Inside the hip damper of a leg prosthesis, this part is the cylinder wall, guides the rod and lets a fitter choose how far the hip swings freely. Heights are from the damper's pivot. The housing has a 20 mm bore with a shoulder at 10.5; a ring nut, 14.1 mm in bore, presses down at 36 and ends at 43. The piston runs in 16 mm and the rod is 7.99 mm. The piston's lower edge comes down to 17.3, 15.6 and 13.9 mm at 12°, 18° and 25° of hip flexion; at the chosen one the way out must close. That way is a single 6 mm opening in the housing, at 15.6. Oil reaches the rod side through 3 mm ways at 31.5, in two places round the bore, and leaves it for a throttle through a 2 mm way at the same height in a third. Pressure above the piston rises to 250 bar. The setting changes by hand tool from above. Needed: 200 a year.

The choice of swing becomes a choice of hole. Three 1.5 mm ports sit at 14.95, 16.65 and 18.35 mm, turned 50° apart. All three heights fall within the 6 mm opening, so turning the sleeve brings one port to it, and the housing's bore covers the others. Flats 12 mm across, on a neck that stands out of the nut, take the spanner. They don't show which port is in use, and half a turn out all three are covered, so the neck's end has a drilled spot, 1.5 mm wide, over the middle port: toward the opening it means 18°, 50° clockwise from there 12°, and 50° the other way 25°.

A port centred where the piston's lower edge stands at its angle would then still be half open. It would shut 0.75 mm lower, or 1.05 mm with the 0.3 mm chamfer on the piston's edge: 1.05 × 6° / 1.7 = 3.7° late at the 12° setting, and more at the others. So each port sits 1.05 mm above that height, and shuts at its angle: 18.35 - 0.75 - 0.3 = 17.3 mm for 12°.

The housing's opening ends at 15.6 + 3 = 18.6 mm, and the bore above it would cover a third of the top port. The three ports are therefore countersunk to 2.5 mm on the outside. That leaves 2.6 mm² of the top one's mouth open, more than the 1.8 mm² of the port itself.

At 31.5 mm a ring groove joins two further ports to the rod-side ways, whatever the setting. An O-ring at 26.5 mm keeps that side from the swing opening, and one above closes the top.

The wall is 2 mm, and 1.15 mm under the waist ring: 25 MPa × 8 / 1.15 = 174 MPa even without the housing's support.

Phosphor bronze lets the neck be the rod's bush, at 8.03 mm, with a groove for its seal. The sleeve is turned and bored from bar, and the ports and the spot are drilled in a jig. A cone at the lower mouth leads the piston seal in.

The part in FreeCAD (millimetres):

```python
"""Ported sleeve. With the nut eased, the flats on its neck turn one of three ports to the housing's 6 mm opening; a spot on its end marks the middle one. The ring at its waist keeps the rod side from that opening; its neck is the rod's bush."""

import math
import FreeCAD as App
import Part
from FreeCAD import Vector

sin = lambda degrees: math.sin(math.radians(degrees))
cos = lambda degrees: math.cos(math.radians(degrees))
tan = lambda degrees: math.tan(math.radians(degrees))
SLIP = 0.04
LEAD_IN = 0.3
SEAL_LEAD, SEAL_CONE = 30, 0.5  # half angle and depth of the cones that a seal is pushed over
ROD_BUSH_BORE = 8.03
HIP_BORE = 16
HIP_SLEEVE_D = 20
HIP_CYLINDER_Z = (5, 43)
HIP_SLEEVE_Z = (10.5, 36)
SLEEVE_NECK_D, SLEEVE_TOP, SLEEVE_FLATS, SLEEVE_ROOF, SLEEVE_SEAL_Z = 14, 46.5, 12, 32.5, (37, 40)
SLEEVE_PORTS = [(14.95, -50), (16.65, 0), (18.35, 50)]  # height and heading of the ports for 25, 18 and 12 degrees of free swing, where the piston has just shut them
PORT_MOUTH = 1  # their countersink, measured 0.5 outside the sleeve; it joins the top port to the housing's opening
SLEEVE_MARK = (5.5, 0.5)  # distance from the axis and depth of the spot over the middle port
UPPER_PORT_Z = 31.5

Z = Vector(0, 0, 1)
HAND = (-1, 1)  # outer side, inner side


def turned(corners):
    """A round piece about the z axis, from the corners (r, z) of its half section."""
    points = [Vector(0, r, z) for r, z in corners]
    return Part.Face(Part.makePolygon(points + points[:1])).revolve(Vector(), Z, 360)


def groove(r, root, z0, z1):
    """The four corners of a groove, from z0 to z1."""
    return [(r, z0), (root, z0), (root, z1), (r, z1)]


def ring_groove(d, cord, z):
    """The groove of an O-ring that seals on diameter d, centred on z; it squeezes the cord by a sixth."""
    width = {1: 1.5, 1.5: 2}[cord]
    return groove(d / 2, d / 2 - round(cord * 5 / 6, 2), z - width / 2, z + width / 2)


def polar(r, heading):
    return r * cos(heading), r * sin(heading)


def drilled(at, along, d, depth, mouth=0.0):
    """mouth: the width of the chamfer or countersink."""
    r = d / 2
    tip = r * tan(31)
    start = [(r + mouth, 0), (r, mouth)] if mouth else [(r, 0)]
    hole = turned([(0, 0), *start, (r, depth), (0, depth + tip)])
    hole.Placement = App.Placement(at, App.Rotation(Z, along))
    return hole


SEAL_CONE_L = SEAL_CONE / tan(SEAL_LEAD)
HIP_TOP = HIP_CYLINDER_Z[1]
SLEEVE_RING_Z, WAIST_RING_Z = HIP_SLEEVE_Z[1] - 1.7, UPPER_PORT_Z - 5
SLEEVE_HOLES = [drilled(Vector(*polar(HIP_SLEEVE_D / 2 + 0.5, a), z), Vector(*polar(-1, a), 0), 1.5, 3.5, mouth)
                for z, a, mouth in [*((*port, PORT_MOUTH) for port in SLEEVE_PORTS), (UPPER_PORT_Z, 0, 0), (UPPER_PORT_Z, 180, 0)]]
SLEEVE_HOLES.append(drilled(Vector(SLEEVE_MARK[0], 0, SLEEVE_TOP), -Z, 1.5, SLEEVE_MARK[1]))
SLEEVE_FLATS_Z = HIP_TOP + 0.5

(z0, z1), bore, r, rod, neck = HIP_SLEEVE_Z, HIP_BORE / 2, (HIP_SLEEVE_D - SLIP) / 2, ROD_BUSH_BORE / 2, SLEEVE_NECK_D / 2
sleeve = turned([
    (bore, z0 + SEAL_CONE_L), (bore + SEAL_CONE, z0),
    (r - LEAD_IN, z0), (r, z0 + LEAD_IN),
    *ring_groove(2 * r, 1, WAIST_RING_Z),
    *groove(r, r - 0.7, UPPER_PORT_Z - 1.4, UPPER_PORT_Z + 1.1),
    *ring_groove(2 * r, 1.5, SLEEVE_RING_Z),
    (r, z1 - LEAD_IN), (r - LEAD_IN, z1),
    (neck, z1),
    (neck, SLEEVE_TOP - LEAD_IN), (neck - LEAD_IN, SLEEVE_TOP),
    (rod + LEAD_IN, SLEEVE_TOP), (rod, SLEEVE_TOP - LEAD_IN),
    *groove(rod, rod + 1.25, *SLEEVE_SEAL_Z[::-1]),
    (rod, SLEEVE_ROOF), (bore, SLEEVE_ROOF),
])
for hole in SLEEVE_HOLES:
    sleeve = sleeve.cut(hole)
for s in HAND:
    y = min(s * SLEEVE_FLATS / 2, s * (neck + 1))
    sleeve = sleeve.cut(Part.makeBox(2 * (neck + 1), neck + 1 - SLEEVE_FLATS / 2, 5, Vector(-neck - 1, y, SLEEVE_FLATS_Z)))

result = sleeve
Part.show(result)
```
